At two joints of a dusty rover arm, flat cable coils like a clock spring round a turning neck inside a drum. The coil's inner end needs something to hold it and lead it out along the neck.

Datum is the end face of the neck, where the next link bolts on; distances run back from there. The link's face is 25.6 mm across and reaches further only along its tube, 90° from where the cable comes out. Beyond its face the link swells to 29 mm within 2 mm, and the cable must pass outside that.

The neck is 24 mm in diameter. A position sensor's wiper, which must not creep along the neck, ends 15.85 mm back. The drum's fixed cover is 1 mm thick with its outer face 3.5 mm back, and has a 31.6 mm hole round the neck. That hole should be closed as nearly as possible without rubbing.

The cable is six strips, each 8 × 0.2 mm, lying flat on one another. It must turn with the neck, through as much as 340°, and not slide in the cover's hole. Forces are only those of the coil. Eight a year.

A plain sleeve does all three jobs. Its length, 15.85 mm, fills the space between the next link and the wiper, so the wiper cannot creep. It is turned to +0/−0.1 mm, since a longer sleeve would keep the link off the neck's end face. A shorter one leaves the wiper no play if it is held against the wiper while its set screw is tightened. Should it stand proud of the neck's end face when held so, because the wiper sits high, it is faced down first. Its 31 mm outside leaves a 0.3 mm gap in the cover's hole: narrow for dust, and free of rubbing.

A groove 8.4 mm wide and 2.5 mm deep runs along the whole length. The six strips are 1.2 mm thick together, so they lie below the surface as they pass the cover. Beyond it they bend outward, since the link stands (29 − 26)/2 = 1.5 mm above the groove's floor. Their end is potted in the groove and turns with the neck.

The bore is 24.05 mm, and just under 1 mm of wall remains below the groove. Opposite it, where the wall is full, an M2 set screw grips the neck.

Coil forces are small, so aluminium is strong enough and light. The sleeve is turned, the groove milled along it, and the screw hole tapped in a jig.

CAD program (FreeCAD, mm):

```python
"""Spool hub. Fills the cover's eye against dust and holds the wiper down; the coil's inner end is potted into its groove.
z = 0 is the end at the wiper; the neck's end face, the brief's datum, is at z = 15.85."""

import FreeCAD as App
import Part
from FreeCAD import Vector

LEAD = 0.3
ELBOW_TOP, ELBOW_END = 35.5, 63
NECK_D = 24  # the neck
SPOOL_FLOOR, SPOOL_HUB, SPOOL_GROOVE = 4, 31, 13
RING_POT_HIGH, RING_POT_HUB = 5.8, 1.8  # the position sensor
STRIP_WIDTH = 8  # flat flexible strip: 23 traces in two layers at 0.6 pitch
X = Vector(1, 0, 0)


def profile(*corners):
    """Half section of a turned piece through (diameter, z); a third number chamfers that corner."""
    spots, points = [Vector(c[0] / 2, 0, c[1]) for c in corners], []
    for k, corner in enumerate(corners):
        sides = (spots[k - 1], spots[(k + 1) % len(spots)])
        points += [spots[k] + (s - spots[k]).normalize() * corner[2] for s in sides] if len(corner) > 2 else [spots[k]]
    return Part.Face(Part.makePolygon(points + points[:1]))


def sleeve(bore, d, start, end, lead=0.0):
    edge = (lead,) if lead else ()
    section = profile((bore, start, *edge), (d, start, *edge), (d, end, *edge), (bore, end, *edge))
    return section.revolve(Vector(0, 0, 0), Vector(0, 0, 1), 360)


WIPER_Z = SPOOL_FLOOR + RING_POT_HIGH + 0.05
HUB_LENGTH = ELBOW_END - ELBOW_TOP - WIPER_Z - RING_POT_HUB

hub = sleeve(NECK_D + 0.05, SPOOL_HUB, 0, HUB_LENGTH, LEAD)
groove = Part.makeBox(SPOOL_HUB - SPOOL_GROOVE, STRIP_WIDTH + 0.4, HUB_LENGTH,
                      Vector(SPOOL_GROOVE, -STRIP_WIDTH / 2 - 0.2, 0))
hole = Part.makeCylinder(2 / 2, SPOOL_HUB / 2, Vector(-SPOOL_HUB / 2, 0, HUB_LENGTH / 2), X)

result = hub.cut(groove).cut(hole).removeSplitter()
Part.show(result)
```
